Above the ankle of a jumping boot, this part holds the shin: it tilts forward with the leg by 5 degrees, and on to about 12 as the liner and the lower shell's rim give, yet must resist sideways roll. Its pivots are steel shoulders of 9 mm, one each side. There the lower shell's flat face lies 40 mm from the boot's middle plane, and the pivot's 23 mm head begins at 43.3 mm. At 22 mm above the pivots the shell is 79 mm wide, and reaches 45 mm behind them. Its rim at the back is 35.5 mm above the pivots and 40 mm behind them. From the pivots, a buckle with a 40 × 27 mm base is centred on the outer side 34 mm forward and 67 mm up, 45 mm out, on a line that falls 13 degrees toward the front. Its strap is anchored on the inner side, 37 mm forward and 66 mm up, by a 4 mm rivet. Two 3 mm rivets hold the buckle, on its line, 5.5 mm in front of its base's centre and 14 mm behind. The strap pulls with 100 N. The leg goes in from above and in front. 40,000 a year are made.

The cuff wraps the leg and must spring open for the foot, while staying stiff across the boot. TPU of 64 Shore D does both, injection moulded between two side halves round a core, off which the open front springs.

The wall is 2.1 mm and stands 0.6 mm off the shell. That clears the shell's rim at the back for only about 2 degrees of tilt; by 5 degrees the two press and rub there, and must give about 1 mm between them. By 12 degrees they must give about 1.5 mm in the middle of the back, and 3.5 mm where it rounds into the sides. At each pivot it becomes a flat disc 2.9 mm thick, in the 3.3 mm between shell and rivet head: 0.4 mm of play lets it turn, yet it can't roll far. The hole is 9.3 mm for the 9 mm shoulder, and the head sits in a recess of 23.6 mm.

Buckle and strap end get flat pads with a 3 mm wall, which spread the 100 N pull and let the rivets seat squarely. Holes are 3.1 mm for the buckle and 4.1 mm for the strap. Three rounded ribs run round the back, and above and in front of them the wall is raised by 0.6 mm, on both sides and round the back.

CAD program (FreeCAD, mm):

```python
"""Cuff. x points forward, y to the inner side and z up; y = 0 is the boot's middle plane, and the pivots lie at x = -45, z = 229.5."""

import FreeCAD as App
import Part
from FreeCAD import Vector
from math import cos, hypot, pi, radians, sin, tan

LAST = [(118, 149, 121, 185.5, 29, 3.4, 2.3, 0.42), (100, 148.5, 102.5, 197, 39.5, 4, 2.3, 0.4), (78, 148.5, 84, 207, 45.5, 4.6, 2.3, 0.38),
        (52, 150.5, 67, 215, 47.5, 4.8, 2.3, 0.38), (23, 156, 54, 221, 45.5, 4.8, 2.3, 0.4), (-8, 164, 44, 227, 42.5, 4.6, 2.3, 0.42),
        (-40, 172, 38, 233, 40, 4.3, 2.3, 0.45), (-69, 177.5, 35.5, 238, 39.5, 3.9, 2.3, 0.48), (-93, 181, 34.5, 242, 39.5, 3.4, 2.4, 0.5),
        (-109.5, 185, 34.5, 246, 39.5, 3, 2.4, 0.5), (-112.5, 200, 35, 250, 39.5, 2.8, 2.5, 0.5), (-110, 215, 35.5, 255, 39.5, 2.6, 2.5, 0.5),
        (-102.5, 232, 36, 261, 39.5, 2.4, 2.6, 0.5), (-90.5, 252, 37, 270, 39.5, 2.4, 2.6, 0.5), (-80.5, 275, 38, 284, 39.5, 2.4, 2.7, 0.5),
        (-74.5, 300, 38.5, 302, 39.5, 2.4, 2.7, 0.5), (-73, 329, 40, 328, 39.5, 2.4, 2.7, 0.5), (-70.5, 360, 42, 360, 39.5, 2.4, 2.7, 0.5),
        (-66.5, 400, 45, 400, 39.5, 2.4, 2.7, 0.5)]
TOE_X = 136.5
CUFF_WALL = 2.1
CUFF_GAP = 0.6
PIVOT_X = -45
PIVOT_Z = 229.5
PIVOT_OUT = 43.3
PIVOT_SHELL = 40
CAP_D = 23
SHOULDER_D = 9
CUFF_WASHER = (5.3, 15, 1.2)
CUFF_EDGE = [[(-86, 364), (-76, 355.5), (-68.5, 348), (-57.5, 338)], [(-44.5, 328), (-14.5, 321)], [(14, 311), (18, 306), (18, 298), (10.5, 277), (-6, 259)],
             [(-20, 242), (-26, 225.5), (-31.5, 215.5), (-44, 211.5), (-58.5, 217.5), (-67.5, 234), (-77, 246.5), (-92, 252)], [(-110, 254)]]
CUFF_PANEL = [[(-100, 300), (-75, 291), (-58, 279), (-45, 264)], [(-19, 243)], [(40, 243)], [(40, 370)], [(-100, 370)]]
CUFF_RIBS, RIB_SLOPE, RIB_R, RIB_D = [(-87, 283), (-90.5, 273), (-93.5, 263.5)], 27, 33, 9
BASE_W = 27
BASE_X = (-33, 7)
BASE_RIVETS = (-7.5, -27)
PLAY = 0.2
PAD_T = 3
CUFF_PLANE = App.Placement(Vector(1.5, 0, 293.5), App.Rotation(Vector(0, 1, 0), 13) * App.Rotation(Vector(1, 0, 0), 90))
CUFF_STRAP = dict(seat=App.Placement(Vector(0, 0, 43.9), App.Rotation(Vector(0, 1, 0), 3)),
                  anchor=App.Placement(Vector(-10, 0, -44.5), App.Rotation(Vector(0, 1, 0), 177)))
UPPER, UPPER_ANCHOR = CUFF_PLANE * CUFF_STRAP["seat"], CUFF_PLANE * CUFF_STRAP["anchor"]


def ring(back, front, half, n_back, n_front, mid):
    """Half a section of the boot, from its back round one side to its front."""
    centre, points = back + (front - back) * mid, []
    for k in range(17):
        c, s = cos(k * pi / 16), sin(k * pi / 16)
        end, n = (back, n_back) if c > 0 else (front, n_front)
        r = 0.1 + 0.9 * (abs(c) ** n + abs(s) ** n) ** (-1 / n)
        points.append(centre + (end - centre) * (r * abs(c)) + Vector(0, half * r * s, 0))
    return points


def inset_rows(rows, inset):
    """The rows of a layer so far inside them."""
    out = []
    for a, r, b in zip([rows[0], *rows], rows, [*rows[1:], rows[-1]]):
        back, front = (Vector(b[i + 1] - a[i + 1], 0, a[i] - b[i]) for i in (0, 2))
        flare = hypot(1, 2 * (b[4] - a[4]) / (back.Length + front.Length))
        back.normalize()
        front.normalize()
        out.append((Vector(r[0], 0, r[1]) + back * inset, Vector(r[2], 0, r[3]) - front * inset, r[4] - inset * flare, *r[5:]))
    return out


def skin(rows):
    """A smooth solid over the rows."""
    rings = [ring(*r) for r in rows]
    fine = [rings[0]]
    for a, b, c in zip(rings, rings[1:], rings[2:]):
        fine += [[(p + q) * 0.5 for p, q in zip(a, b)], [(p + q * 6 + r) * 0.125 for p, q, r in zip(a, b, c)]]
    surface = Part.BSplineSurface()
    surface.approximate(Points=fine + [rings[-1]], DegMin=3, DegMax=3, Continuity=2, Tolerance=0.05, ParamType="ChordLength")
    flank = surface.toShape()
    middle = Vector(0, 0, 0), Vector(0, 1, 0)
    ends = [Part.Face(Part.Wire([e, e.mirror(*middle)])) for e in flank.Edges if e.CenterOfMass.y > 0.1]
    shell = Part.makeCompound([flank, flank.mirror(*middle), *ends])
    shell.sewShape()
    solid = Part.Solid(shell)
    if not solid.isValid():
        solid.fix(1e-7, 1e-7, 1)
    if solid.Volume < 0:
        solid.reverse()
    return solid


def last(inset):
    """The shell's outside with its round toe, or a layer so far inside it."""
    rows = inset_rows(LAST, inset)
    back, front, half, *form = rows[0]
    centre = (back + front) * 0.5
    ahead = Vector(TOE_X - inset - centre.x, 0, 0)
    toe = [(centre + (back - centre) * f + ahead * g, centre + (front - centre) * f + ahead * g, half * f, *form) for f, g in ((0.1, 1), (0.35, 0.96), (0.7, 0.68))]
    return skin(toe + rows)


def side(runs):
    """A side outline, drawn across the boot."""
    edges = []
    for run, following in zip(runs, runs[1:] + runs[:1]):
        points = [Vector(x, 0, z) for x, z in [*run, following[0]]]
        if run[1:]:
            curve = Part.BSplineCurve()
            curve.interpolate(points)
            edges.append(curve.toShape())
        else:
            edges.append(Part.makeLine(*points))
    outline = Part.Face(Part.Wire(edges))
    return outline.extrude(Vector(0, 70, 0)).fuse(outline.extrude(Vector(0, -70, 0)))


def block(x0, x1, width, z0, z1, draft, radius):
    """A block that narrows from z0 to z1."""
    height, half = z1 - z0, width / 2
    inset = height * tan(radians(draft))
    # centres of the round corners
    xa, xb, y = x0 + radius, x1 - radius, half - radius
    along = [Vector(x0, -y, z0), Vector(x1, -y, z0), Vector(x1 - inset, -y, z1), Vector(x0 + inset, -y, z1)]
    over = [Vector(xa, -half, z0), Vector(xa, half, z0), Vector(xa, half - inset, z1), Vector(xa, inset - half, z1)]
    body = Part.Face(Part.makePolygon(along + along[:1])).extrude(Vector(0, 2 * y, 0))
    parts = [Part.Face(Part.makePolygon(over + over[:1])).extrude(Vector(xb - xa, 0, 0))]
    for cx, cy, turn in ((xb, y, 0), (xa, y, 90), (xa, -y, 180), (xb, -y, 270)):
        corner = Part.makeCone(radius, radius - inset, height, Vector(cx, cy, z0), Vector(0, 0, 1), 90)
        corner.rotate(Vector(cx, cy, z0), Vector(0, 0, 1), turn)
        parts.append(corner)
    return body.multiFuse(parts).removeSplitter()


def across(x, z, d, y0=-60, y1=60):
    """A pin, boss or hole along y."""
    return Part.makeCylinder(d / 2, abs(y1 - y0), Vector(x, min(y0, y1), z), Vector(0, 1, 0))


def pads(seat, anchor, less=0):
    """The flat seats of a buckle and of its strap's far end, which rise out of the wall; with less, their hollows."""
    out = []
    for place, (x0, x1), width in ((seat, BASE_X, BASE_W), (anchor, (-9, 9), 18)):
        pad = block(x0 - 5 + less, x1 + 5 - less, width + 10 - 2 * less, -13, -less, 20, 8 - less)
        pad.Placement = place
        out.append(pad)
    return out


def rivet_holes(seat, anchor):
    out = []
    for place, xs, d in ((seat, BASE_RIVETS, 3.1), (anchor, (0,), 4.1)):
        for x in xs:
            hole = Part.makeCylinder(d / 2, 8)
            hole.Placement = place * App.Placement(Vector(x, 0, -5), App.Rotation())
            out.append(hole)
    return out


def make_cuff():  # TPU, 64 Shore D
    cuff = last(-CUFF_GAP - CUFF_WALL)
    cuff = cuff.fuse(last(-CUFF_GAP - CUFF_WALL - 0.6).common(side(CUFF_PANEL)))
    for x, z in CUFF_RIBS:
        rib = Part.makeTorus(RIB_R, RIB_D / 2)
        rib.Placement = (App.Placement(Vector(x, 0, z), App.Rotation(Vector(0, 1, 0), RIB_SLOPE))
                         * App.Placement(Vector(RIB_R + RIB_D / 2, 0, 0), App.Rotation()))
        cuff = cuff.fuse(rib)
    for pad in pads(UPPER, UPPER_ANCHOR):
        cuff = cuff.fuse(pad)
    cuff = (
        cuff.fuse(across(PIVOT_X, PIVOT_Z, CAP_D + 4, -PIVOT_OUT - 1.2, PIVOT_OUT + 1.2))
        .common(side(CUFF_EDGE))
        .cut(last(-CUFF_GAP))
        .cut(across(PIVOT_X, PIVOT_Z, CUFF_WASHER[1] + 5, -PIVOT_SHELL - PLAY, PIVOT_SHELL + PLAY))
    )
    for s in (-1, 1):
        cuff = cuff.cut(across(PIVOT_X, PIVOT_Z, CAP_D + 0.6, s * (PIVOT_OUT - PLAY), s * 50))
    for hollow in [across(PIVOT_X, PIVOT_Z, SHOULDER_D + 0.3), *pads(UPPER, UPPER_ANCHOR, PAD_T), *rivet_holes(UPPER, UPPER_ANCHOR)]:
        cuff = cuff.cut(hollow)
    return cuff.removeSplitter()


result = make_cuff()
Part.show(result)
```
